We need the piece that joins a robot's base to its pedestal. Take the centre of its upper face as datum.

The base stands on four round feet, Ø124, centred at (±250, ±250), which bear on faced pads of Ø98. An M20 screw comes down through each foot and reaches 24 mm below the datum. Two Ø8 pins at (±210, 256) locate the base; they reach 20 mm down.

Below are two crossed steel webs, 30 mm thick, along the diagonals. Each reaches 405 mm from the centre. Two stick-on cable mounts, 26 mm square, go on one outer edge.

The robot's drives can tip the base with 9 kN m, in any direction. The site is a machine shop with coolant about, and hands will touch the edges. We build 300 a year.

The feet cover 624 mm, so a 640 mm square carries them with 8 mm to spare all round. Its corners lie about 450 mm from the centre, which leaves room to weld round the web ends at 405.

Tipping about a diagonal loads one screw most: 9,000 × 0.354 / 0.25 = 12.7 kN. The screws stand right above the webs, so the feet press straight into them. In 30 mm plate the M20 thread engages over 24 mm. Tightening loads it far more than tipping: a class 8.8 screw is drawn up to about 130 kN. The plate's thread shears over some 7/8 of π × 20 × 24, which is 1,319 mm². Even with all of the 12.7 kN on top, that is 108 MPa. S235 bears about 130 MPa in shear, so this mild steel is enough for class 8.8 screws, and it welds well. The 30 mm edge also takes the 26 mm mounts.

The plate is flame-cut from 35 mm stock and its edges are ground. Welding pulls it out of true, so the upper face is milled afterwards, down to 30 mm, and the four threads and the two reamed Ø8 holes are cut in the same set-up. The webs close the M20 holes from below, so the core drill runs on 10 mm into them to give the tap room. The outline is chamfered 0.5 mm on both faces for the hands. Coolant would rust bare S235, so the plate is painted last, with the feet's seats, the threads and the pin holes masked.

The model, in build123d:

```python
"""Top plate. z = 0 is its underside; the datum, the centre of its upper face, is at z = 30."""

import math
from typing import NamedTuple
from build123d import *

PITCH = {3: 0.5, 4: 0.7, 5: 0.8, 6: 1, 8: 1.25, 10: 1.5, 12: 1.75, 16: 2, 20: 2.5}
EDGE_BREAK = 0.5  # on the cut edges that a hand meets, where a piece is too large to tumble
POINT, REAM_POINT = (math.tan(math.radians(90 - angle / 2)) for angle in (140, 118))  # a drill's point, per radius; of the one before a reamer
UP, DOWN, REAR, FRONT, FAR, NEAR = (Vector(*v) for v in ((0, 0, 1), (0, 0, -1), (1, 0, 0), (-1, 0, 0), (0, 1, 0), (0, -1, 0)))


class Holes(NamedTuple):
    spots: list
    out: Vector
    d: float
    depth: float
    kind: str = "drill"  # drill, tap or ream
    blind: bool = False
    sink: tuple = ()  # counterbore: diameter, depth; a depth of 0 is a countersink

    def point(self):
        return REAM_POINT if self.kind == "ream" else POINT

    def cutters(self):
        r = self.d / 2
        core = r - PITCH[self.d] / 2 if self.kind == "tap" else r - 0.1 * (self.kind == "ream")
        tip = self.depth + (2.5 * PITCH[self.d] if self.kind == "tap" else 1.5 * (self.kind == "ream"))
        mouth = [(0, 1), (r, 1)]
        if self.sink:
            wide, deep = self.sink[0] / 2, self.sink[1]
            mouth = [(0, 1), (wide, 1), (wide, -deep), (r, -deep or r - wide)]
        end = [(r, -self.depth), (core, -self.depth), (core, -tip), (0, -tip - core * self.point())] if self.blind else [(r, -self.depth - 1), (0, -self.depth - 1)]
        hole = lathe_solid(list(dict.fromkeys(mouth + end)))
        return [facing(p, self.out) * hole for p in self.spots]

    def heads(self, lift=0):
        """Where screw heads bear: on the counterbore's floor, or lift above the mouth."""
        return [facing(Vector(p) + self.out * (lift or -(self.sink or (0, 0))[1]), self.out) for p in self.spots]


def tapped(spots, out, d, depth, blind=True):
    return Holes(spots, out, d, depth, "tap", blind)


def machine(features):
    add([cutter for feature in features for cutter in feature.cutters()], mode=Mode.SUBTRACT)


def facing(at, z, x=None):
    return Plane(origin=at, z_dir=z, x_dir=x or (FAR if abs(Vector(z).X) > 0.9 else REAR)).location


def block(x0, x1, y0, y1, z0, z1):
    return Solid.make_box(abs(x1 - x0), abs(y1 - y0), abs(z1 - z0), Plane(origin=(min(x0, x1), min(y0, y1), min(z0, z1))))


def lathe_solid(outline):
    return Solid.revolve(Face(Wire.make_polygon([(r, 0, z) for r, z in outline])), 360, Axis.Z)


def outline_of(points):
    """A face from corners (x, y) or (x, y, radius)."""
    with BuildSketch() as sketch:
        Polygon(*[p[:2] for p in points], align=None)
        for x, y, r in (p for p in points if len(p) > 2):
            fillet(sketch.vertices().sort_by_distance((x, y, 0))[0], r)
    face = sketch.face()
    return face if face.normal_at().Z > 0 else -face


def oblong(x0, x1, y0, y1, r):
    return outline_of([(x0, y0, r), (x1, y0, r), (x1, y1, r), (x0, y1, r)])


def plate(face, t, features=(), flanges=()):
    """A piece of sheet or plate on z = 0, with its flanges bent at a radius of one thickness."""
    with BuildPart() as sheet:
        extrude(face, t)
        for p, q, legs in flanges:
            along, half = (Vector(q) - Vector(p)).normalized(), (Vector(q) - Vector(p)).length / 2
            root = Plane(origin=(Vector(p) + Vector(q)) / 2, x_dir=along.cross(UP))
            add(root * block(0, 3 * t, -half - t, half + t, 0, t), mode=Mode.SUBTRACT)  # bend relief
            for angle, length in legs:
                edge = root * Face(Wire.make_polygon([(0, -half, 0), (0, half, 0), (0, half, t), (0, -half, t)]))
                centre = 2 * t if angle > 0 else -t
                revolve(edge, Axis(root.origin + root.z_dir * centre, root.y_dir * -math.copysign(1, angle)), abs(angle))
                root = Plane(root.location * Pos(0, 0, centre) * Rot(0, -angle, 0) * Pos(0, 0, -centre))
                add(root * block(0, length, -half, half, 0, t))
                root = Plane(root.location * Pos(length, 0, 0))
        if features:
            machine(features)
    return sheet.part


TOP_SIDE = 640
TOP_T = 30
FOOT_AT = 250
FOOT_SPOTS = [(a * FOOT_AT, b * FOOT_AT) for a in (-1, 1) for b in (-1, 1)]
FOOT_DOWELS = [(a * (FOOT_AT - 40), FOOT_AT + 6) for a in (1, -1)]  # within the faced pads
TOP_PLATE = oblong(-TOP_SIDE / 2, TOP_SIDE / 2, -TOP_SIDE / 2, TOP_SIDE / 2, 5)
TOP_PLATE_HOLES = [tapped([(*p, TOP_T) for p in FOOT_SPOTS], UP, 20, TOP_T, False), Holes([(*p, TOP_T) for p in FOOT_DOWELS], UP, 8, TOP_T, "ream")]
cut_plate = plate(TOP_PLATE, TOP_T, TOP_PLATE_HOLES)
edges = TOP_PLATE.edges()
t = TOP_T

with BuildPart() as piece:
    add(cut_plate)
    chamfer([piece.edges().sort_by_distance(edge @ 0.5 + UP * z)[0] for edge in edges for z in (0, t)], EDGE_BREAK)

result = piece.part
```
